A digging boom swings about its own drive shaft. This piece is one half of the hinge, and it turns the boom when an actuator pushes. Measure along the shaft from the boom's inner cheek face.
- Cheek: 12.7 mm thick, from 0, with a 66.2 mm hole.
- Two 6.35 mm levers with 70.25 mm holes, from 73.3 and from 112.7. Together they bring 1,400 N m, to be passed to the cheek.
- A flanged bronze bush, 60 mm outside and 35 long under its 5 mm flange; the flange's outer face at 155.1.
- A fixed 49.7 mm spigot enters the bush, to 120.5. A 31.75 mm shaft turns inside throughout.
- At 0 a rubber face seal runs on the end, at 61 to 64 mm diameter.
- The bush needs grease from outside.
- Swings 65 degrees, slowly, in wet soil. 40 a year.

The job is torque along a hollow path, so I start from thick tube: S355, 69.85 mm outside with a 9.5 mm wall. At 1,400 N m it sees about 29 MPa, and 38 MPa where its end is turned down. The 50.8 mm bore clears the shaft.

One end is turned to 66 mm for 12.7 mm. That spigot centres the tube in the cheek, the shoulder sets its depth, and the flat end face is what the seal runs on. The whole is 150.1 mm long, so the bush's flange ends where it must.

The 60 mm bush seat is 36 deep, 1 mm more than the bush, which lets the flange come home. Its wall is only 4.9 mm and a lever is welded over it, so the seat is bored after welding, when the heat has done its pulling. A tapped M6 hole 135 mm from the inner end, between the outer lever and the bush's flange, takes a grease nipple.

There the hole serves the bush directly. At 33 mm it would open into the hollow 82 mm short of it, so about 140 cm³ of grease would have to fill the space round the shaft before any reached the bush, and even then it could leave under the face seal's lip instead. The hole is made once the bush is pressed in: drilled at 5 mm through tube and bush together, then tapped 7 mm deep, because the nipple's thread is 5.5 mm long and the wall only 4.9 mm. The burr inside the bush is scraped off before the spigot enters.

CAD program (build123d, mm):

```python
"""Near pivot."""

from build123d import *

BLOCK = 12.7
LEAD_IN = 0.8  # chamfer at the mouth of a bore
SPINE_X = 60
BOOM_X = -120
STUB_W = 47.625
CHEEK_T = BLOCK
PIVOT_D, PIVOT_WALL, PIVOT_SPIGOT, PIVOT_NIPPLE_Z, PIVOT_PLAY = 69.85, 9.525, 66, 135, 0.1
PIVOT_SHIM = (62, 50.06, 1)  # DIN 988, its thickness picked at assembly to leave that play on each side, so that both face seals stay pressed
BUSH_OD = 60
BUSH_L = 40
BUSH_FLANGE_T = 5
UP = (Align.CENTER, Align.CENTER, Align.MIN)
X = Vector(1, 0, 0)


def seat(point, way, across=None):
    """The place whose z points along way."""
    return Location(Plane(origin=point, x_dir=across, z_dir=way))


def outline(corners):
    """A polygon; a corner's third number is its radius."""
    with BuildSketch() as shape:
        Polygon(*[c[:2] for c in corners], align=None)
        for corner in corners:
            if len(corner) > 2 and corner[2]:
                fillet(shape.vertices().sort_by_distance((*corner[:2], 0))[0], corner[2])
    return shape.sketch


NEAR_PIVOT_L = SPINE_X - PIVOT_SHIM[2] - PIVOT_PLAY - BUSH_FLANGE_T - BOOM_X - STUB_W / 2
BUSH_SEAT_L = BUSH_L - BUSH_FLANGE_T + 1


def turned(points):
    """Half a section, radius and height, ready to revolve about z."""
    return Plane.XZ * outline(points)


length = NEAR_PIVOT_L

r, spigot, bore, seat_r = PIVOT_D / 2, PIVOT_SPIGOT / 2, PIVOT_D / 2 - PIVOT_WALL, BUSH_OD / 2
with BuildPart() as tube:
    revolve(turned([(bore, 0), (spigot - 0.5, 0), (spigot, 0.5), (spigot, CHEEK_T), (r, CHEEK_T), (r, length), (seat_r + LEAD_IN, length), (seat_r, length - LEAD_IN),
                    (seat_r, length - BUSH_SEAT_L), (bore, length - BUSH_SEAT_L)]), Axis.Z)
    with Locations(seat((0, 0, PIVOT_NIPPLE_Z), X)):
        Cylinder(6 / 2, r, align=UP, mode=Mode.SUBTRACT)  # tapped M6, for a grease nipple; made with the bush in place, and on through it

result = tube.part
```
